Six equal gears link the suns and the ring in a two-stage screwdriver gearbox, three to a stage. Each turns on a fixed, hardened 3 mm pin at 7.2 mm from the gearbox's axis, between an 18-tooth sun and a 54-tooth ring, both of module 0.4 and 20 degrees. The tightest gap between the faces beside it is 5.3 mm. The slower stage loads each pin with 83 N at up to 2,400 rpm, the faster one with 23 N at up to 9,600 rpm, in grease. Fitters slip the gears in by hand, one at a time. That makes 1,800 a year.

The space between a 54-tooth ring and an 18-tooth sun leaves (54 - 18) / 2 = 18 teeth, so the gear is 8 mm across the tips. It is hobbed from 42CrMo4 and hardened.

A width of 5 mm leaves 0.15 mm at each face. Of the 83 N on a pin, each of the two meshes carries about 42 N; on a tooth 5 mm wide that bends the root with roughly 70 MPa, which is low for this steel.

The bore is 3.04 mm and runs straight on the pin. Its pressure there is about 6 MPa (83 N over 3 x 4.6 mm, between the chamfers), so I add no bearing. Between bore and tooth root, 1.6 mm of steel remains.

The teeth are 0.04 mm thin for backlash. Their ends have 0.4 mm chamfers and the bore has 0.2 mm ones, so that teeth and pin find their way in during assembly.

CAD program (CadQuery, mm):

```python
"""Planet gear."""

import math
import cadquery as cq

MODULE = 0.4
PRESSURE_ANGLE = 20
BACKLASH = 0.04
GEAR_TEETH = 18
GEAR_W = 5
PLANET_BORE = 3.04
TOOTH_LEAD, BORE_LEAD = 0.4, 0.2  # chamfers that lead teeth and pins in


def toothed(teeth, root, tip, thickness):
    """Involute teeth between two radii, the first on +x; thickness is taken on the pitch circle."""
    pitch, angle = MODULE * teeth / 2, math.radians(PRESSURE_ANGLE)
    base = pitch * math.cos(angle)
    start = max(root, base)

    def flank(r, k, side):
        roll = math.acos(min(base / r, 1))
        turn = 2 * math.pi * k / teeth + side * (thickness / 2 / pitch + math.tan(angle) - angle - math.tan(roll) + roll)
        return r * math.cos(turn), r * math.sin(turn)

    middle = (start + tip) / 2
    wheel = cq.Workplane("XY").moveTo(*flank(root, 0, -1))
    for k in range(teeth):
        if root < start:
            wheel = wheel.lineTo(*flank(start, k, -1))
        wheel = (
            wheel.threePointArc(flank(middle, k, -1), flank(tip, k, -1))
            .lineTo(*flank(tip, k, 1))
            .threePointArc(flank(middle, k, 1), flank(start, k, 1))
        )
        if root < start:
            wheel = wheel.lineTo(*flank(root, k, 1))
        wheel = wheel.lineTo(*flank(root, k + 1, -1))
    return wheel.close()


GEAR_D = MODULE * (GEAR_TEETH + 2)

blank = (
    cq.Workplane("XY")
    .circle(GEAR_D / 2)
    .circle(PLANET_BORE / 2)
    .extrude(GEAR_W)
    .edges(cq.selectors.RadiusNthSelector(-1))
    .chamfer(TOOTH_LEAD)
    .edges(cq.selectors.RadiusNthSelector(0))
    .chamfer(BORE_LEAD)
)

teeth = toothed(
    GEAR_TEETH, GEAR_D / 2 - 2.25 * MODULE, GEAR_D / 2 + 0.1, MODULE * math.pi / 2 - BACKLASH
).extrude(GEAR_W)

result = blank.intersect(teeth)
```
